- Soft touch area on the outer side of a robot's upper arm: visitors pat it, and the robot responds.
- Datum: the shoulder axis, with distances measured down the hanging arm.
- It lies on a hard plastic cover, whose outer side stands 36 to 37 mm from the arm's middle line between 64 and 170 mm, and bulges from front to back over 70 to 72 mm.
- The cover is in two halves, front and rear, which meet on the arm's middle plane. The rear one comes off first for service, so the pad may be glued to the front one only.
- Behind the 2.5 mm cover is a capacitive film, 66 × 17 mm, its middle at 97 mm and 12.5 mm from the arm's middle plane, in front of it on the left arm and behind it on the right. It has to feel a hand through cover and pad.
- The shoulder above stands out 45 mm; the pad should stay inside that.
- Rubbing sleeves, skin oil, cleaner.
- One on each arm, 2,000 a year.

The film sets the place and the least size. Centred at 97 mm, the pad is about 68 mm long, so it covers the film's 66 mm. It is some 42 mm wide and lies evenly about the arm's middle plane. That just reaches the film's far edge at 21 mm, and the same pad, turned round, fits the other arm.

It is 3 mm thick, enough to feel soft over a hard shell. The sensor has to work through 5.5 mm in all, which must be tested. The outside reaches 40 mm from the arm's middle line, 5 mm inside the shoulder.

I choose EPDM, since it stands cleaners and ageing, and mould it by compression. Oils and fats swell it, so skin oil has to be wiped off regularly. It must be a light grade with a mineral filler: the usual carbon black can make rubber conduct and screen the film from the hand. Its back is formed to the cover's bulge with 0.03 mm left for adhesive, so it lies flat without being stretched and its edges don't try to lift. The glue goes on the cover's front half only, or the rear half could not come off. That leaves the pad's rear 21 mm loose, where a sleeve can lift it, so a thin, peelable double-sided tape must hold it there. The corners have a radius of about 9 mm, which gives sleeves less to catch on, and the edges lean in by 3°, which frees the pad from the mould. Over 3 mm of thickness that lean is only 0.16 mm, so with the lean alone the upper and lower ends would be almost square steps, on which sleeves catch. The outer edge, on which a sleeve drawn over the pad bears, is therefore rounded to 1.5 mm all round.

The part in FreeCAD (millimetres):

```python
"""Upper arm pad, as it lies on the left arm: x runs down from the shoulder axis, y outward, z to the front."""

import math
import FreeCAD as App
import Part
from FreeCAD import Vector

PAD_GAP, PAD_T = 0.03, 1.5  # glue line, and half the pad's thickness
PAD_EDGE = 1.5  # the round of the outer edge, for sleeves to slide over
UPPER = [(24, -23, 30, -24, 24, 2.6), (36, -30, 34, -28, 28, 2.6), (48, -34, 37, -32, 32, 2.6), (64, -39, 37, -35, 35, 2.6), (110, -39, 36, -36, 36, 2.6), (186, -38, 36, -36, 36, 2.5)]
UPPER_PAD = (62, 132, 44)


def oblong(w, h, r, x, y):
    """A closed wire across Y at y: w long and h high around x, with corners of radius r."""
    arcs = []
    for k, (i, j) in enumerate([(1, 1), (-1, 1), (-1, -1), (1, -1)]):
        centre = Vector(x + i * (w / 2 - r), y, j * (h / 2 - r))
        turns = [math.radians(90 * k + a) for a in (0, 45, 90)]
        arcs.append([centre + Vector(math.cos(t), 0, math.sin(t)) * r for t in turns])
    edges = []
    for arc, following in zip(arcs, arcs[1:] + arcs[:1]):
        edges.append(Part.Arc(*arc).toShape())
        edges.append(Part.LineSegment(arc[2], following[0]).toShape())
    return Part.Wire(edges)


def spline(points, start, end):
    """A cubic curve through the points at parameters 0, 1, 2 and so on, with start and end as its derivatives at the ends."""
    last = len(points) - 1
    ratios, rests = [0], [start]
    for k in range(1, last):
        ratio = 1 / (4 - ratios[-1])
        rests.append(((points[k + 1] - points[k - 1]) * 3 - rests[-1]) * ratio)
        ratios.append(ratio)
    ways = [end]
    for ratio, rest in zip(reversed(ratios), reversed(rests)):
        ways = [rest - ways[0] * ratio] + ways
    poles = [points[0], points[0] + start * (1 / 3)]
    for k in range(1, last):
        poles.append((points[k] + ways[k] * (1 / 3)) * 2 - (points[k + 1] - ways[k + 1] * (1 / 3)))
    poles += [points[-1] - end * (1 / 3), points[-1]]
    curve = Part.BSplineCurve()
    curve.buildFromPolesMultsKnots(poles, [4] + [1] * (last - 1) + [4], [float(k) for k in range(last + 1)], False, 3)
    return curve.toShape()


def limb_section(x, y0, y1, z0, z1, n, slope):
    """The outline across X at x: y0 to y1 wide at height 0, z0 to z1 high. n: 2 an ellipse, 3 full, 6 nearly square. Both halves lean in from the middle by slope, the draft."""
    y, half, edges = (y0 + y1) / 2, (y1 - y0) / 2, []
    for high in (z1, z0):
        lean = min(slope * abs(high), 0.6 * half)
        turns = [k * math.pi / 400 for k in range(401)]
        rise = [abs(math.sin(t)) ** (2 / n) if 0 < k < 400 else 0 for k, t in enumerate(turns)]
        fine = [Vector(x, y + (half - lean * r) * math.copysign(abs(math.cos(t)) ** (2 / n), math.cos(t)), high * r) for t, r in zip(turns, rise)]
        run = [0]
        for a, b in zip(fine, fine[1:]):
            run.append(run[-1] + (b - a).Length)
        points = [fine[0]]
        for k in range(1, 12):
            s = run[-1] * k / 12
            i = next(i for i in range(400) if run[i + 1] > s)
            points.append(fine[i] + (fine[i + 1] - fine[i]) * ((s - run[i]) / (run[i + 1] - run[i])))
        points.append(fine[-1])
        start, end = [Vector(0, -lean, way * high).normalize() * (run[-1] / 12) for way in (1, -1)]
        edges.append(spline(points, start, end))
    return Part.Wire(edges)


def even(rows):
    """Rows at even steps, on curves that pass through the given ones and never overshoot them: a loft through uneven sections bulges."""
    steps = [math.hypot(b[0] - a[0], max(abs(v - u) for u, v in zip(a[1:5], b[1:5]))) for a, b in zip(rows, rows[1:])]
    rates = [[(v - u) / h for u, v in zip(a, b)] for a, b, h in zip(rows, rows[1:], steps)]
    slopes = [rates[0], *([2 * p * q / (p + q) if p * q > 0 else 0 for p, q in zip(a, b)] for a, b in zip(rates, rates[1:])), rates[-1]]
    out, count = [], 14
    for i in range(count):
        s, k = i * sum(steps) / (count - 1), 0
        while k < len(steps) - 1 and s > steps[k]:
            s, k = s - steps[k], k + 1
        t, h = s / steps[k], steps[k]
        out.append([(1 + 2 * t) * (1 - t) ** 2 * a + t * (1 - t) ** 2 * h * p + t * t * (3 - 2 * t) * b + t * t * (t - 1) * h * q for a, b, p, q in zip(rows[k], rows[k + 1], slopes[k], slopes[k + 1])])
    return out


def limb(rows, wall):
    """A smooth solid along X through rows (x, y0, y1, z0, z1, n), so far inside them as wall; a negative wall gives a body so much larger all round."""
    def lean(k, i):
        a, b = rows[max(k - 1, 0)], rows[min(k + 1, len(rows) - 1)]
        return (b[i] - a[i]) / (b[0] - a[0])

    moved = [(r[0], *(r[i] + wall * math.hypot(1, lean(k, i)) * (1 if i % 2 else -1) for i in range(1, 5)), r[5]) for k, r in enumerate(rows)]
    sections = [limb_section(*r, math.tan(math.radians(1.5))) for r in even(moved)]
    return Part.makeLoft(sections, True, False, False, 8)


def pad(rows, stencil, t):
    # The outside has a slight ridge on the middle plane, so the front half is rounded alone and then mirrored
    front = stencil.common(limb(rows, -t)).common(Part.makeBox(200, 60, 40)).Solids[0]
    outside = max(front.Faces, key=lambda f: f.CenterOfMass.y)
    front = front.makeFillet(PAD_EDGE, [e for e in outside.Edges if e.CenterOfMass.z > 0.1])
    whole = front.fuse(front.mirror(Vector(0, 0, 0), Vector(0, 0, 1))).removeSplitter()
    return whole.cut(limb(rows, -PAD_GAP))


x0, x1, w = UPPER_PAD
draft = 30 * math.tan(math.radians(3))

stencil = Part.makeLoft([
    oblong(x1 - x0, w, 10, (x0 + x1) / 2, 20),
    oblong(x1 - x0 - 2 * draft, w - 2 * draft, 10 - draft, (x0 + x1) / 2, 50),
], True, True)

result = pad(UPPER, stencil, 2 * PAD_T)
Part.show(result)
```
